A small infrared sight rides beside the barrel of a fire water cannon. This part is its rear end: it holds the sight's tube, its inner posts and its cable gland on a flat bracket.

Take the bracket's front face as zero and count forward; angles are about the sight's axis.

- Bracket: two M4 screws at radius 15, at 152° and 332°, reach 8 mm in. An 18 mm hole in the middle lets the gland through.
- Gland: M12 × 1.5, thread 8 mm long, on the axis.
- Posts: two M3 studs, 6 mm long, at radius 12, at 0° and 180°. They set the sight's roll.
- Tube: 38 mm outside, 34 inside, starting at 8. It must not turn or pull out.

The nozzle's skin is 49 mm from the sight's axis. Spray hits the sight, and water must not get in. We build 1,000 a year.

Bar-turned 6061-T6, anodised black, suits a small round cup whose bore and floor should be square to each other.

The floor is 8 mm thick, which gives the bracket screws and the gland their full thread. Both posts stand on it, so sight and bracket are clocked by one piece. The nearest post and screw holes keep 3.6 mm of metal between them. The threaded holes go right through, and thread sealant closes them.

The tube drops 14 mm into a socket of 38.06 mm. Near the floor a groove of 40.4 mm takes a 1.5 mm O-ring, squeezed by a fifth against the tube. In front of it, at 15 mm, one radial M4 screw holds the tube. It lies on the wet side of the seal, so its hole needn't be tight.

The outside is 50 mm. This leaves a 6 mm wall for that screw's thread and stays 24 mm clear of the nozzle.

CAD program (CadQuery, mm):

```python
"""Head body."""

import math
import cadquery as cq

LEAD_IN = 0.5
HEAD_ANGLE = 62
HEAD_SCREW = 4
HEAD_SCREW_R = 15
HEAD_D, HEAD_L, HEAD_FLOOR = 50, 22, 8
HEAD_GLAND = 12
HEAD_GROOVE = (40.4, 9.8, 11.9)
LOCK_ANGLE, LOCK_Z, LOCK_SCREW = 35, 15, 4
TUBE_D = 38
HEAD_POSTS = [(-12, 0), (12, 0)]
BOARD_SCREW = 3


def polar(r, degrees):
    return r * math.cos(math.radians(degrees)), r * math.sin(math.radians(degrees))


def radial(angle, r, z):
    """A plane on a round face, looking outward, with its x along the piece's axis."""
    return cq.Plane(origin=(*polar(r, angle), z), xDir=(0, 0, 1), normal=(*polar(1, angle), 0))


HEAD_SCREWS = [polar(HEAD_SCREW_R, HEAD_ANGLE + side * 90) for side in (-1, 1)]

body = (
    cq.Workplane("XY")
    .circle(HEAD_D / 2)
    .extrude(HEAD_L)
    .faces("<Z").edges().chamfer(LEAD_IN)
    .faces(">Z").edges().chamfer(1.5)
    .faces(">Z").workplane().hole(TUBE_D + 0.06, HEAD_L - HEAD_FLOOR)
    .faces(">Z").edges(cq.selectors.RadiusNthSelector(0)).chamfer(LEAD_IN)
    .faces(">Z").workplane().hole(HEAD_GLAND)
)

groove_d, groove_z1, groove_z2 = HEAD_GROOVE
groove = cq.Workplane("XY", origin=(0, 0, groove_z1)).circle(groove_d / 2).extrude(groove_z2 - groove_z1)
body = body.cut(groove)

screws = cq.Workplane("XY").pushPoints(HEAD_SCREWS).circle(HEAD_SCREW / 2).extrude(HEAD_FLOOR)
posts = cq.Workplane("XY").pushPoints(HEAD_POSTS).circle(BOARD_SCREW / 2).extrude(HEAD_FLOOR)
lock = (
    cq.Workplane(radial(LOCK_ANGLE, HEAD_D / 2, LOCK_Z))
    .circle(LOCK_SCREW / 2)
    .extrude(-((HEAD_D - TUBE_D) / 2 + 1))
)

result = body.cut(screws).cut(posts).cut(lock)
```
